On a lifting screw, a collar fills the 13 mm between the top of the upper bearing and the shoulder where the 15 mm journal becomes the 20 mm thread. It turns with the screw and passes up to 7.6 kN from that shoulder to the bearing's inner ring, which is about 21 mm across. A fixed circlip, 1.5 mm thick with a 30 mm opening, lies on the bearing's outer ring. The collar is also the lower end stop: the bronze nut, bore 20.1 mm, must land on it level with the shoulder, with at most 12 kN. Each machine has three such screws, which makes 600 collars a year.

One turned ring of C45 does both jobs, as spacer and as stop. The bore is 15.1 mm, an easy slide on the journal, and the length is exactly 13 mm, so its top is level with the screw's shoulder.

The body is 28 mm across. That leaves a ring outside the 20 mm thread for the nut to land on: 12,000 N over about 300 mm² is 40 MPa, which the bronze bears.

The same width can't reach down to the bearing, because it would rub on the fixed outer ring. So the lowest 3 mm narrow to 20 mm, which touches the inner ring only and lifts the body 1.5 mm clear of the circlip. This nose is the most loaded face: 12,000 / 135 mm² = 89 MPa, low for C45. A 0.5 mm chamfer at the top of the bore clears the corner under the screw's shoulder. The collar is blackened.

CAD program (build123d, mm):

```python
"""Stop collar."""

from build123d import *

LEAD_IN = 0.5
BASE_Z = 24
BASE_T = 8
FLOOR = BASE_Z + BASE_T
RAIL_H = 45
RAIL_TOP = FLOOR + RAIL_H
JOURNAL_D = 15
LIFT_BASE_T = 10
LIFT_Z = RAIL_TOP + LIFT_BASE_T
FOOT_DOWN = 18
FOOT_LIP = 3
JACK_BEARING = (15, 35, 11)
JACK_SEAT = LIFT_Z - FOOT_DOWN + FOOT_LIP
JACK_CLIP = JACK_SEAT + 2 * JACK_BEARING[2]
NUT_Z = 109
OVERRUN = 2  # from each end of the stroke to its hard stop
SCREW_FOOT = NUT_Z - OVERRUN
COLLAR_D, COLLAR_NOSE = 28, (20, 3)


def half_section(points):
    """The half section of a round piece, from (diameter, z) corners."""
    with BuildSketch(Plane.XZ) as sketch:
        Polygon(*[(d / 2, z) for d, z in points], align=None)
    return sketch.sketch


def turn(points, mode=Mode.ADD):
    revolve(half_section(points), Axis.Z, mode=mode)


c, (nose_d, nose), length, bore = LEAD_IN, COLLAR_NOSE, SCREW_FOOT - JACK_CLIP, JOURNAL_D + 0.1
with BuildPart() as part:
    turn([(bore, 0), (nose_d, 0), (nose_d, nose), (COLLAR_D, nose), (COLLAR_D, length), (bore + 2 * c, length), (bore, length - c)])

result = part.part
```
